A flame sensor looks down out of a water cannon's plastic cover through a small quartz dome. This part fixes the dome in the cover.

Datum: the floor of a round recess in the cover, 38 mm wide and 5 mm deep.
- The floor is 3 mm thick and has a 20.5 mm hole.
- Behind it there is room for an M20 × 1.5 gland nut, 6 mm thick.
- Dome: 17.8 mm outside, 1 mm thick and 9.4 mm high, to be bonded in.
- The sensor's tube is 9 mm across. It comes through from inside, and its tip stands 8.5 mm out from the floor. Its electrodes lie 2 to 8 mm behind the tip. It is fixed to the frame, not to the cover, and must not be touched when the cover goes on.
- The tube needs as wide a view to the sides as possible.
- Indoors, damp, no load but the nut's. 800 a year.

It is a round, threaded part in modest numbers, so I turn it from 6061-T6 and anodise it black.

View decides the height. The flange is only 3 mm thick, so it stays 2 mm below the recess's edge and the tube's tip stands 5.5 mm beyond the flange. The electrodes lie 0.5 to 6.5 mm out from the floor. Their inner ends look out over the seat's edge to 75° from the axis, and the rest see wider. A thinner flange would gain little, since the recess's own edge stops those inner ends at 77°. At 37 mm across it fills the recess and covers the hole well.

The dome sits in a seat 18 mm wide and 1.5 mm deep, with 0.1 mm all round for adhesive. Behind the seat the bore narrows to 14 mm, which leaves a ledge for the dome and 2.5 mm round the tube. That is the margin for a cover that goes on slightly off centre. The dome's inside ends 9.9 mm out from the floor, 1.4 mm beyond the tube's tip.

The M20 × 1.5 shank is 9 mm long: 3 mm for the cover's wall and 6 mm for the nut. A thread relief next to the flange lets the flange pull down flat.

CAD program (CadQuery, mm):

```python
"""UV holder. z = 0 is the recess's floor, and +z points out of the cover, which is down in service."""

import cadquery as cq

RELIEF_W = 2.65
UV_THREAD, UV_FLANGE, UV_L, UV_BORE, UV_SEAT = 20, (37, 3), 9, 14, (18, 1.5)
UV_HOLDER = ([(UV_THREAD - 2.4, -UV_L), (UV_THREAD, 1.2 - UV_L), (UV_THREAD, 0), (UV_FLANGE[0], 0), (UV_FLANGE[0], UV_FLANGE[1] - 0.5), (UV_FLANGE[0] - 1, UV_FLANGE[1])],
             [(UV_BORE + 2, -UV_L), (UV_BORE, 1 - UV_L), (UV_BORE, UV_FLANGE[1] - UV_SEAT[1]), (UV_SEAT[0], UV_FLANGE[1] - UV_SEAT[1]), (UV_SEAT[0], UV_FLANGE[1] - 0.5), (UV_SEAT[0] + 1, UV_FLANGE[1])])
UV_RELIEF = (UV_THREAD - 2.4, -RELIEF_W, RELIEF_W)


def turned(outside, inside):
    """A turned piece, from the diameters and heights of its section."""
    points = [(d / 2, z) for d, z in [*outside, *reversed(inside)]]
    return cq.Workplane("XZ").polyline(points).close().revolve(360, (0, 0, 0), (0, 1, 0))


def groove(root, z, width):
    return cq.Workplane("XY", origin=(0, 0, z)).circle((root + 8) / 2).circle(root / 2).extrude(width)


holder = turned(*UV_HOLDER).cut(groove(*UV_RELIEF))

result = holder
```
